Each corner of our welded load frame ends in four open box sections. We need the part that closes them and ties the upper pair to the lower pair.

Take as datum the corner's centre line at the underside of the lower corner plate. Corner plates of 12 mm end here at heights 0 to 12 and 1,372 to 1,384. Chord ends of 120 mm height lie just inside them, at 12 to 132 and 1,252 to 1,372. To each side the chords reach from 9 to 424 mm. All of them end in one vertical plane. The part also needs four plain 20 mm holes, at heights 95 and 500, 148 mm to each side. The lower two open into the lower chords, which have vents of their own and needn't be airtight.

In a hard stop two legs push the corner with up to 316 kN each. Posts and braces nearby share the load; count on half of it passing from bottom to top here. The frame is painted and used indoors, and 120 of these parts are needed a year.

All the ends lie in one plane, so a single flat plate closes them: 1,384 mm high, from the bottom of the lower corner plate to the top of the upper one, and 849 mm wide, from one chord's outer face to the other's.

It is 12 mm S355. Half of both legs' 632 kN is 316 kN, and the section through two holes has (849 - 40) × 12 = 9,700 mm², which gives 33 MPa. Clamped by its welds over a free height of 1,120 mm, such a plate buckles at about 87 MPa. One sheet also saves fitting separate caps and ties at each corner.

Laser cutting gives the straight edges that the welds along chords and corner plates need, and no bending follows. Four 20 mm holes at heights 95 and 500, 148 mm to each side, are drilled with chamfered mouths. The rims are broken by 0.5 mm, and the plate is painted with the frame.

The model, in FreeCAD:

```python
"""End plate, drawn lying flat: x is the height above the datum, y runs to the sides, and z = 0 is the face that lies on the chords' ends."""

import FreeCAD as App
import Part
from FreeCAD import Vector
from math import cos, radians, sin


def grid(xs, ys, z):
    return [Vector(x, y, z) for x in xs for y in ys]


def both(v):
    return -v, v


EDGE_BREAK = 0.5  # on the cut edges that a hand meets; small pieces are tumbled instead
SIDE_R, END_R, PLATE_T, WEB_H = 1752, 2769, 12, 1120  # outer faces of the chords, inner faces of the end plates
CHORD_H = 120


def chord_end(r):
    """How far along a truss its line at r meets the end plate."""
    return (END_R - r * cos(radians(60))) / sin(radians(60))


END_W = 2 * (SIDE_R * sin(radians(60)) - chord_end(SIDE_R) * cos(radians(60)))
END_H = WEB_H + 2 * (CHORD_H + PLATE_T)
END_HOLES = grid((95, 500), both(148), 0)
HOLE_D = 20


def drill(piece, spots, d, depth, edge):
    """Sinks equal through holes into the piece, with a chamfer at both mouths."""
    for spot in spots:
        piece = piece.cut(Part.makeCylinder(d / 2, depth, spot))
        piece = piece.cut(Part.makeCone(d / 2 + edge, d / 2, edge, spot))
        piece = piece.cut(Part.makeCone(d / 2, d / 2 + edge, edge, spot + Vector(0, 0, depth - edge)))
    return piece


part = Part.makeBox(END_H, END_W, PLATE_T, Vector(0, -END_W / 2, 0))
flat_edges = [e for e in part.Edges if abs(e.Vertexes[0].Z - e.Vertexes[1].Z) < 1e-6]
part = part.makeChamfer(EDGE_BREAK, flat_edges)
part = drill(part, END_HOLES, HOLE_D, PLATE_T, EDGE_BREAK)

result = part
Part.show(result)
```
